A track on a small indoor robot returns round a free-running wheel made of two discs and a trim face. This is the frame-side disc, and it also carries the wheel on its axle. Use the wheel's middle plane as datum, z outboard.

The axle is a fixed M4 screw. Its head's underside is at z = 9.95; the plain 4 mm shank runs 26.5 mm inboard from there, then comes thread, and a nut's face at z = -26.8 is the other stop.

The outer disc has a bore of 8.15 mm, which ends in a step at z = 6.2. Beyond the step, the disc and the face together fill up to z = 9.0 round a 6.55 mm hole. Outboard of that, the face has an 8.2 mm hole, which also takes the axle's head. This part must hold both for good, without added fasteners.

The track lies on a radius of 24.35 mm, and its guide horns need z ±5.1 free. Radial load is 24 N at the middle plane, when jammed; speed is up to 350 rpm.

Cost and part count favour a wheel that is its own bearing. At 24 N a dry plastic bore on steel carries 24 / (4 x 26) = 0.23 MPa, so I mould disc, sleeve and tube in one piece of ABS.

The bore is 4.2 mm for 26 mm, all on the plain shank, and opens to 4.7 mm over the thread. The length limits tilt to 0.44 degrees. Moulded bores need draft, so this one is cored small and drilled straight. Sleeve and tube fill the space between the axle's head and the nut, less 0.15 mm at each end.

The drum's tread runs from 5.5 to 16 mm inboard of the middle plane, which leaves 0.4 mm beside the horns. A dished web, 1.6 mm thick, joins it to the sleeve.

Outboard, the 8 mm tube centres the other disc and stops on its step. A 6.4 mm nose goes on through disc and face, and is heat-staked to a 7.8 mm rim. That rim is also the thrust face under the axle's head.

CAD program (CadQuery, mm):

```python
"""Inner idler. As staked: the rim holds cap and outer disc on the tube's shoulder, and is the thrust face under the axle's head."""

import math
import cadquery as cq

DRAFT, CORE_DRAFT = 1.0, 0.6  # degrees
CORNER_R, LEAD_IN = 0.4, 0.3  # inside corners; chamfers where pieces go together
PITCH = 8.2  # from pin to pin with the track pulled, as the sprocket has it
KNUCKLE_R = 1.5
TEETH = 20
PITCH_R = PITCH / 2 / math.sin(math.pi / TEETH)
WHEEL_PLAY = 0.04  # between the links and the wheels that they lie round
WHEEL_Y = 70.5
DECK_W = 78.0
EDGE = 0.4
NUT_H = 3.2
WASHER_T = 1.5
AXLE_PLAIN_L = 26.5  # the full shank of an M4 x 50, before its thread runs out
IDLER_R = PITCH_R * math.cos(math.pi / TEETH) - KNUCKLE_R - WHEEL_PLAY  # the links lie round it on the sprocket's pitch circle
IDLER_WALL = 1.6
TREAD_IN, TREAD_OUT, TREAD_EDGE = 5.5, 16.0, 0.5
LIP_R, LIP_W, LIP_Z, LIP_H = 20.7, 1.1, 18.0, 0.5
PAD_R, PAD_Z, PAD_H = 8.2, 14.8, 0.5
STUDS, STUD_PCR, STUD_D, STUD_H = 6, 6.8, 1.6, 0.8  # moulded bolt heads
FACE_T = 1.2
AXLE_SEAT_Z = 9.8  # under the axle's head
SLEEVE_D = 7.0
TUBE_D = 8.0
STAKE_D, STAKE_HEAD_D, STAKE_H = 6.4, 7.8, 0.8  # the tube's nose, heat-staked over the cap's floor
SEAT_L = 2.9
IDLER_BORE, RELIEF_D = 4.2, 4.7  # one drilled bearing from disc to disc, dry on the axle's plain shank; wider over the thread
END_FLOAT = 0.15  # at each end
BEARING_END_Z = AXLE_SEAT_Z + END_FLOAT - AXLE_PLAIN_L + EDGE
SLEEVE_END_Z = DECK_W / 2 + WASHER_T + NUT_H + END_FLOAT - WHEEL_Y


def lean(height, degrees=DRAFT):
    """How far a drafted wall leans over that height."""
    return abs(height) * math.tan(math.radians(degrees))


def moulded_section(*points):
    """The (radius, z) section of a round piece, with its inside corners rounded where both faces have room."""
    corners = [cq.Vector(r, z, 0) for r, z in points]
    sense = sum(a.cross(b).z for a, b in zip(corners, corners[1:] + corners[:1]))
    inside = []
    for before, corner, after in zip(corners[-1:] + corners, corners, corners[1:] + corners[:1]):
        a, b = corner - before, after - corner
        if a.cross(b).z * sense < 0 and math.degrees(a.getAngle(b)) > 35 and min(a.Length, b.Length) > 2.2 * CORNER_R:
            inside.append(corner)
    face = cq.Face.makeFromWires(cq.Wire.makePolygon(corners, close=True))
    rounded = [v for v in face.Vertices() if any((v.Center() - corner).Length < 1e-5 for corner in inside)]
    if rounded:
        face = face.fillet2D(CORNER_R, rounded)
    return cq.Sketch().face(face.outerWire())


DRUM_R = IDLER_R - IDLER_WALL
TREAD_LEAN = lean(TREAD_OUT - TREAD_IN, CORE_DRAFT)
DISH_TOP_R, DISH_TOP_Z, DISH_LOW_Z = LIP_R - LIP_W - LEAD_IN, LIP_Z - LIP_H, PAD_Z - PAD_H
STAKE_Z = AXLE_SEAT_Z - STAKE_H
CUP_FLOOR_Z = STAKE_Z - FACE_T
HUB_UNDER_Z = CUP_FLOOR_Z - IDLER_WALL
DRUM = [(DRUM_R - TREAD_LEAN, TREAD_OUT - IDLER_WALL), (DRUM_R, TREAD_IN), (IDLER_R - TREAD_EDGE / 2, TREAD_IN), (IDLER_R, TREAD_IN + TREAD_EDGE),
        (IDLER_R - TREAD_LEAN, TREAD_OUT - TREAD_EDGE), (IDLER_R - TREAD_LEAN - TREAD_EDGE, TREAD_OUT)]
DISH = [(LIP_R, TREAD_OUT), (LIP_R - lean(LIP_Z - TREAD_OUT, 3), LIP_Z - LEAD_IN), (LIP_R - EDGE, LIP_Z), (LIP_R - LIP_W, LIP_Z),
        (DISH_TOP_R, DISH_TOP_Z), (PAD_R, DISH_LOW_Z), (PAD_R - PAD_H / 2, PAD_Z)]


def studs(z):
    return (
        cq.Workplane("XY", origin=(0, 0, z))
        .polarArray(STUD_PCR, 0, 360, STUDS)
        .circle(STUD_D / 2)
        .extrude(-STUD_H, taper=5)
    )


def stake_r(z):
    return STAKE_D / 2 - lean(z - HUB_UNDER_Z, CORE_DRAFT)


def inner_idler(nose_end):
    """Drum and dished web, with the sleeve toward the frame and the tube toward the outer disc; nose_end runs from the bearing's inboard end round the nose."""
    web_z, tube_r = DISH_LOW_Z - IDLER_WALL, TUBE_D / 2
    disc = [(tube_r + lean(web_z + HUB_UNDER_Z, CORE_DRAFT), web_z), (PAD_R + LEAD_IN, web_z), (DISH_TOP_R, DISH_TOP_Z - IDLER_WALL),
            (LIP_R - LIP_W, TREAD_OUT - IDLER_WALL), *DRUM, *DISH, (SLEEVE_D / 2 + lean(SLEEVE_END_Z + PAD_Z, CORE_DRAFT), PAD_Z)]
    bore = [(RELIEF_D / 2 + lean(SLEEVE_END_Z - BEARING_END_Z, CORE_DRAFT), SLEEVE_END_Z), (RELIEF_D / 2, BEARING_END_Z - EDGE)]
    section = moulded_section(
        *[(r, -z) for r, z in disc], (SLEEVE_D / 2, SLEEVE_END_Z), *bore, *nose_end,
        (STAKE_D / 2, HUB_UNDER_Z), (tube_r - LEAD_IN, HUB_UNDER_Z), (tube_r, HUB_UNDER_Z - LEAD_IN), (tube_r, HUB_UNDER_Z - SEAT_L))
    wheel = cq.Workplane("XZ").placeSketch(section).revolve(360, (0, 0, 0), (0, 1, 0))
    return wheel.union(studs(-PAD_Z))


mouth_r, head_r = IDLER_BORE / 2, STAKE_HEAD_D / 2

result = inner_idler([(mouth_r, BEARING_END_Z), (mouth_r, AXLE_SEAT_Z - LEAD_IN), (mouth_r + LEAD_IN, AXLE_SEAT_Z),
                    (head_r - LEAD_IN, AXLE_SEAT_Z), (head_r, AXLE_SEAT_Z - LEAD_IN), (head_r, STAKE_Z), (stake_r(STAKE_Z), STAKE_Z)])
```
